- Lets the user see the lamps of a fuse board behind a rover's rear wall, and keeps rain and knocks off it.
- Wall: 2.3 mm aluminium with an opening 215 x 125 mm, corner radius 15.5.
- Fitted from inside. Four M4 studs on the wall, 160 mm apart across and 144 mm up, carry spacers, 6 mm outside, that set the seal's squeeze, then 9 mm washers and nuts.
- The seal is a foam frame, 250 x 160 mm outside, between this part and the wall.
- IP54, -20 to 60 °C, sun, branches.
- 20 a year; a moulding tool cannot be paid for.

Branches and frost call for polycarbonate, which stays tough at -20 °C; a smoked grade still shows the lamps. It has to be UV-protected sheet, with the protected face outward, since sun turns plain polycarbonate yellow and brittle. With no money for an injection mould, I vacuum form 3 mm sheet over a simple raised tool, then trim and drill it.

The program draws 2 mm throughout, but forming thins the sheet. The 40,000 mm² within the flange's outline become about 68,000 mm², so 2 mm sheet would average only 1.2 mm, with the sides thinner still; 3 mm sheet averages 1.8 mm. The flange may then come out thicker than 2 mm. I measure it on the first window and cut the spacers 2.2 mm longer than that, in place of the program's 4.2 mm, so that the 3 mm foam is still squeezed to 2.2 mm.

The shape follows from that process. The bulge is 212 x 122 mm and 49 mm high. Its sides lean 3 degrees so that it leaves the tool, with 14 mm corners and a 7 mm rounded top edge so that the sheet does not tear or thin too far. It passes through the wall's opening with 1.5 mm all round.

A flat flange of 250 x 160 mm stays inside and covers the whole seal, so a blow pushes the window against the washers on the studs, not out of a glue joint. The washers are needed: they overlap the 7 mm holes by 1 mm all round, while an M4 nut is itself only 7 mm across flats.

Polycarbonate grows more than aluminium: over 160 mm and 80 degrees, by about 0.5 mm. The 7 mm holes leave 0.5 mm round each spacer, and the window moves without cracking.

The part in CadQuery (millimetres):

```python
"""Window."""

import cadquery as cq

SIDES = (-1, 1)
WINDOW = (212, 122, 49)
WINDOW_R = 14
WINDOW_T = 2
WINDOW_FLANGE = (250, 160)
WINDOW_STUDS = (160, 144)
WINDOW_SPACER = (4.2, 6, 4.2)


def corners(width, height):
    return [(i * width / 2, j * height / 2) for i in SIDES for j in SIDES]


def pad(size, radius):
    return cq.Sketch().rect(*size).vertices().fillet(radius)


def window_dome(shrink):
    """The window's bulge from z = 0, made smaller all round by shrink."""
    return (
        cq.Workplane("XY")
        .placeSketch(pad((WINDOW[0] - 2 * shrink, WINDOW[1] - 2 * shrink), WINDOW_R - shrink))
        .extrude(WINDOW[2] - shrink, taper=3)
        .faces(">Z")
        .edges()
        .fillet(7 - shrink)
    )


opening = (
    cq.Workplane("XY")
    .placeSketch(pad((WINDOW[0] - 2 * WINDOW_T, WINDOW[1] - 2 * WINDOW_T), WINDOW_R - WINDOW_T))
    .extrude(-WINDOW_T)
)

result = (
    cq.Workplane("XY")
    .placeSketch(pad(WINDOW_FLANGE, 0.5))
    .extrude(-WINDOW_T)
    .union(window_dome(0))
    .cut(window_dome(WINDOW_T))
    .cut(opening)
    .pushPoints(corners(*WINDOW_STUDS))
    .hole(WINDOW_SPACER[1] + 1, 2 * WINDOW_T)
)
```
